- Six C13 outlets (IEC 60320 sheet F) in one front piece of a rack power strip; 40,000 a year, two in each strip.
- Datum: middle of the front face. Outlets stand upright at 24 pitch. Neighbours butt 154.5 apart, and one seam needs covering from behind.
- Channel: mouth 38.6; grooves 41 across, 1.3 to 3.2 deep; hook slots 1.9 wide, 39.1 between centres, to 4.6 deep; 34.8 clear behind, but only 32.3 between the screw ports, 23.8 to 28.8 deep.
- Three contact rails enter from behind, at mid-height and 7 above and below; seen from the front, the middle one is shifted 2 to the right and the others 2 to the left. Their sprung leaves, 6 wide, end 6.3 behind the face with a mouth of 2.5. The rails' shoulders bear at depth 20, and they float 0.3 sideways.
- Pins are 2 × 4.
- A carrier behind the rails has 1.7 grooves for barriers, 3.5 above and below the middle and 5.2 deep. Its four 2.9 tapping screws lie at ±36 and ±12.8, entering at depth 27.
- Loads: 60 N inward, 50 N outward at any outlet. Mains voltage, no finger access.

The front must follow the C13 gauge while the back steers floating contacts. Moulding does both in one piece. PC V0 suits it, since it holds live metal and takes the plugs' knocks.

Each well is 22 × 29.6 and 18 deep. The nose grows from 15.5 × 22.7 at its face to 15.8 × 23.0 at its foot, which is the 0.5 degree draft. Three chambers behind 1.5 walls keep the poles apart.

The pin slots are 4.7 × 2.3 with a small funnel. Two ribs beside each slot reach 8.3 deep, so they enter about 2 mm between the leaves' flared tips. They keep the leaves' mouth in line with the slot although the rail floats.

Barriers 1.15 thick and 5 high stand between the rails and lengthen the surface path between poles. Four posts 7 high take the carrier's screws. Flanges with hooks carry the plug loads into the grooves. A fine groove frames the six outlets.

The part in build123d (millimetres):

```python
"""Outlet module."""

from build123d import *

DRAFT = 0.5
BODY = 43.6
OPENING = 38.6
LIP = 1.3
GROOVE = 1.9
HOOK = 1.3
HOOK_DEPTH = 1.4
MODULE = 154.5
PANEL_WALL, SEAM_CHAMFER = 2, 0.3
PLAY, SIDE_PLAY, LEAD_IN = 0.15, 0.3, 0.4  # a side in the grooves: in depth, and across the channel's mouth
LAP, LAP_T = 2.5, 1.2  # a lip lies behind each seam
FLANGE_FRONT, FLANGE_BACK = LIP + PLAY, LIP + GROOVE - PLAY
FLANGE_SPAN, FLANGE_WIDTH = BODY - 2 * (LIP + SIDE_PLAY), 3
HOOKS_APART, RIB_SPAN, PANEL_RIB = FLANGE_SPAN - HOOK, 33.6, 1.2
OUTLETS, OUTLET_PITCH = 6, 24
NOSE, NOSE_LEAD = (15.5, 22.7, 5, 3), 0.4  # 15.8 x 23 at its foot
WELL, WELL_DEPTH = (22, 29.6, 7, 5), 18
POLE_PITCH, EARTH_OFFSET, PIN_SLOT, SLOT_LEAD = 7, 4, (4.7, 2.3), 0.3
POLES = [(-EARTH_OFFSET / 2, -POLE_PITCH), (EARTH_OFFSET / 2, 0), (-EARTH_OFFSET / 2, POLE_PITCH)]  # live, earth, neutral
FIELD, FIELD_LINE, FIELD_DEPTH = (147, 35), 0.6, 0.4
WALL = 1.5
WELL_FLOOR = 2
GUIDE_DEPTH, GUIDE_LEAD = 8.3, (0.3, 0.7)  # ribs that keep the leaves' mouth in line with its slot
MODULE_DEPTH = WELL_DEPTH + WELL_FLOOR
BOSS_D = 5.8
PILOT_D = 2.4
CARRIER_SCREWS = [(i * 1.5 * OUTLET_PITCH, y) for i in (-1, 1) for y in (-12.8, 12.8)]  # behind the second and fifth wells
POST_HEIGHT, POST_PILOT = 7, 7.6  # the screws' posts stand past the rails: over 5 of creepage from live to screw
RAIL_LENGTH = 136
RAIL_SIDE = 4
FENCE = (RAIL_LENGTH + EARTH_OFFSET + 4, 1.15, RAIL_SIDE + 1)  # between the poles: over 5 of creepage from live to earth
DOWN = (Align.CENTER, Align.CENTER, Align.MAX)
RIGHTWARD = (Align.MIN, Align.CENTER)


def level(z):
    return Plane.XY.offset(z)


def coupler(width, height, corner_cut, radius, grow=0):
    """The keyed outline of an appliance coupler, its two chamfers toward +x."""
    with BuildSketch(mode=Mode.PRIVATE) as outline:
        Rectangle(width, height)
        chamfer(outline.vertices().group_by(Axis.X)[-1], corner_cut)
        fillet(outline.vertices().group_by(Axis.X)[0], radius)
        fillet(outline.vertices().filter_by_position(Axis.X, 0, width), 2)
        if grow:
            offset(amount=grow)
    return outline.sketch


def panel_section():
    """A face with a hooked flange for each groove: x is the depth behind the face, y runs upward."""
    with BuildSketch(mode=Mode.PRIVATE) as section:
        Rectangle(PANEL_WALL, OPENING - 2 * SIDE_PLAY, align=RIGHTWARD)
        with Locations((FLANGE_FRONT, 0)), GridLocations(0, FLANGE_SPAN - FLANGE_WIDTH, 1, 2):
            Rectangle(FLANGE_BACK - FLANGE_FRONT, FLANGE_WIDTH, align=RIGHTWARD)
        with Locations((FLANGE_BACK, 0)), GridLocations(0, HOOKS_APART, 1, 2):
            Rectangle(HOOK_DEPTH, HOOK, align=RIGHTWARD)
    return section.sketch


def panel(length, laps=(1,)):
    """A plain panel, its face on z = 0 and looking up; at the ends in laps, a lip reaches behind its neighbour."""
    end, top = length / 2, -PANEL_WALL - PLAY
    with BuildPart(mode=Mode.PRIVATE) as plate:
        with BuildSketch(Plane((0, 0, 0), x_dir=(0, 0, -1), z_dir=(1, 0, 0))):
            add(panel_section())
        extrude(amount=end, both=True)
        chamfer(plate.edges().group_by(Axis.Z)[-1].filter_by(Axis.Y), SEAM_CHAMFER)
        chamfer([e for e in plate.edges().filter_by(Axis.Z) if abs(e.center().Y) > HOOKS_APART / 2 - HOOK and e.center().Z < top], LEAD_IN)
        for side in laps:
            with BuildSketch(Plane.XZ.rotated((0, 0, 90 - 90 * side))):
                Polygon((end - PANEL_RIB, -PANEL_WALL), (end - PANEL_RIB, top - LAP_T), (end + LAP, top - LAP_T), (end + LAP, top - LEAD_IN),
                        (end + LAP - 2 * LEAD_IN, top), (end, top), (end, -PANEL_WALL), align=None)
            extrude(amount=RIB_SPAN / 2, both=True)
    return plate.part


row = GridLocations(OUTLET_PITCH, 0, OUTLETS, 1).locations
with BuildPart() as nose:
    extrude(coupler(*NOSE), -WELL_DEPTH, taper=-DRAFT)
    chamfer(nose.faces().sort_by(Axis.Z)[-1].edges(), NOSE_LEAD)
with BuildPart() as well:  # the room for a plug's shroud
    extrude(coupler(*WELL), -WELL_DEPTH, taper=DRAFT)
    add(nose.part, mode=Mode.SUBTRACT)
    fillet(well.faces().sort_by(Axis.Z)[0].edges(), WALL / 3)
with BuildPart() as guides:  # one at each end of a slot, reaching between the leaves' flares
    with BuildSketch(level(-WALL)):
        Rectangle(OUTLET_PITCH, PANEL_RIB)
    extrude(amount=WALL - GUIDE_DEPTH, taper=DRAFT)
    tip = guides.faces().sort_by(Axis.Z)[0]
    chamfer(tip.edges().filter_by(Axis.X), *GUIDE_LEAD, reference=tip)
    with BuildSketch(level(-WALL)):
        Rectangle(*PIN_SLOT)
    extrude(amount=WALL - GUIDE_DEPTH, taper=-DRAFT, mode=Mode.SUBTRACT)
with BuildPart() as chambers:  # one for each pole
    with BuildSketch(level(-WALL)):
        add(coupler(*NOSE, grow=-WALL))
        with GridLocations(0, POLE_PITCH, 1, 2):
            Rectangle(OUTLET_PITCH, WALL, mode=Mode.SUBTRACT)
    extrude(amount=WALL - MODULE_DEPTH, taper=-DRAFT)
    with Locations(POLES):
        add(guides.part, mode=Mode.SUBTRACT)
with BuildPart() as slot:  # for a pin, with a funnel at its mouth
    with BuildSketch():
        Rectangle(*(size + 2 * SLOT_LEAD for size in PIN_SLOT))
    extrude(amount=-SLOT_LEAD, taper=45)
    Box(*PIN_SLOT, WALL, align=DOWN)
with BuildPart() as module:
    add(panel(MODULE))
    with Locations(row):
        add(extrude(coupler(*WELL, grow=WALL), -MODULE_DEPTH, taper=DRAFT, mode=Mode.PRIVATE))
        add([well.part, chambers.part], mode=Mode.SUBTRACT)
        with Locations(POLES):
            add(slot.part, mode=Mode.SUBTRACT)
    with BuildSketch(level(-MODULE_DEPTH)), GridLocations(0, POLE_PITCH, 1, 2):  # fences between the rails
        Rectangle(*FENCE[:2])
    extrude(amount=-FENCE[2], taper=DRAFT)
    with BuildSketch(level(-MODULE_DEPTH)), Locations(CARRIER_SCREWS):  # posts for the carrier
        Circle(BOSS_D / 2)
    extrude(amount=-POST_HEIGHT, taper=DRAFT)
    with BuildSketch(level(-MODULE_DEPTH - POST_HEIGHT)), Locations(CARRIER_SCREWS):
        Circle(PILOT_D / 2)
    extrude(amount=POST_PILOT, taper=DRAFT, mode=Mode.SUBTRACT)
    with BuildSketch():  # the fine line round the six outlets
        Rectangle(FIELD[0] + FIELD_LINE, FIELD[1] + FIELD_LINE)
        offset(amount=-FIELD_LINE, mode=Mode.SUBTRACT)
    extrude(amount=-FIELD_DEPTH, mode=Mode.SUBTRACT)

result = module.part
```
